- Carries the trailer hitch of an indoor robot below the rear of its welded steel chassis.
- Datum: the floor under the vertical hitch axis; forward is positive.
- Above: a chassis cross member of 40 mm box section, from 80 to 120 forward, with its underside at height 236.
- Behind: the hitch's upright block, 90 wide, with its flat front face 80 forward. It has four M8 threads, 15 either side of the middle, at heights 90 and 125. The bolts come from the front.
- Loads: 280 N of drawbar pull at height 110, and 240 N m about the vertical when the trailer folds against its stop.
- Keep 50 mm clear of the floor.
- Dry indoor use; one a year.

The large load is twist, so the post is a closed tube: box section 60 × 40 × 3 in S235, sawn 178 long and welded under the cross member. Its 40 mm depth matches that member, and its foot ends 58 above the floor.

Twist gives 240,000 / (2 × 57 × 37 × 3) = 19 MPa. The pull bends it at the weld with 280 × 126 = 35 N m, about 5 MPa. The 60 mm width gives the two columns of bolts room and a broad face against the upright.

Tightened straight through, four M8 bolts would squeeze the hollow section. Each front hole is therefore opened to 14.5 for a sleeve that stands on the rear wall, where the hole is only 9. The bolt then clamps through the sleeve. Sawing and drilling are all that a single piece needs.

The part in build123d (millimetres):

```python
"""Hitch post, about its middle, which lies 147 above the floor and 100 forward of the hitch axis. x runs down, z forward."""

from build123d import *

UP = (0, 0, 1)
CLEAR = {2.5: 2.9, 3: 3.4, 4: 4.5, 5: 5.5, 6: 6.6, 8: 9, 10: 11, 12: 13.5}


def grid(xs, ys, *z):
    return [(x, y, *z) for x in xs for y in ys]


def pair(half):
    return (-half, half)


DECK_T = 10
DECK_Z = 286
TUBE, TUBE_WALL, TUBE_R = 40, 3, 5
CHASSIS_TOP = DECK_Z - DECK_T
CHASSIS_LOW = CHASSIS_TOP - TUBE
SLEEVE_HOLE = 14.5
HITCH_POST = (40, 60)
HITCH_LOW = 58
UPRIGHT_BOLTS = grid(pair(15), (90, 125))
HANGING = (Align.CENTER, Align.CENTER, Align.MAX)
CUT = Mode.SUBTRACT


def facing(at, way):
    """A place whose z axis points along way."""
    return Location(Plane(origin=at, z_dir=way))


def drill(d, depth, points, way=UP):
    """Holes that enter the face which looks along way."""
    with Locations(*[facing(p, way) for p in points]):
        Cylinder(d / 2, depth, align=HANGING, mode=CUT)


def sleeved(points, way=UP, size=8, through=TUBE):
    """Bolt holes through a tube: the sleeve enters by the near wall and stands on the far one."""
    drill(SLEEVE_HOLE, TUBE_WALL, points, way)
    drill(CLEAR[size], through, points, way)


def box_tube(length, w=TUBE, h=TUBE, wall=TUBE_WALL, r=TUBE_R):
    """Along x, about its middle."""
    with BuildSketch(mode=Mode.PRIVATE) as section:
        RectangleRounded(w, h, r)
        RectangleRounded(w - 2 * wall, h - 2 * wall, r - wall, mode=CUT)
    extrude(Plane.YZ * section.sketch, length / 2, both=True)


length = CHASSIS_LOW - HITCH_LOW
with BuildPart() as part:
    box_tube(length, HITCH_POST[1], HITCH_POST[0])
    sleeved([(CHASSIS_LOW - length / 2 - z, y, HITCH_POST[0] / 2) for y, z in UPRIGHT_BOLTS])

result = part.part
```
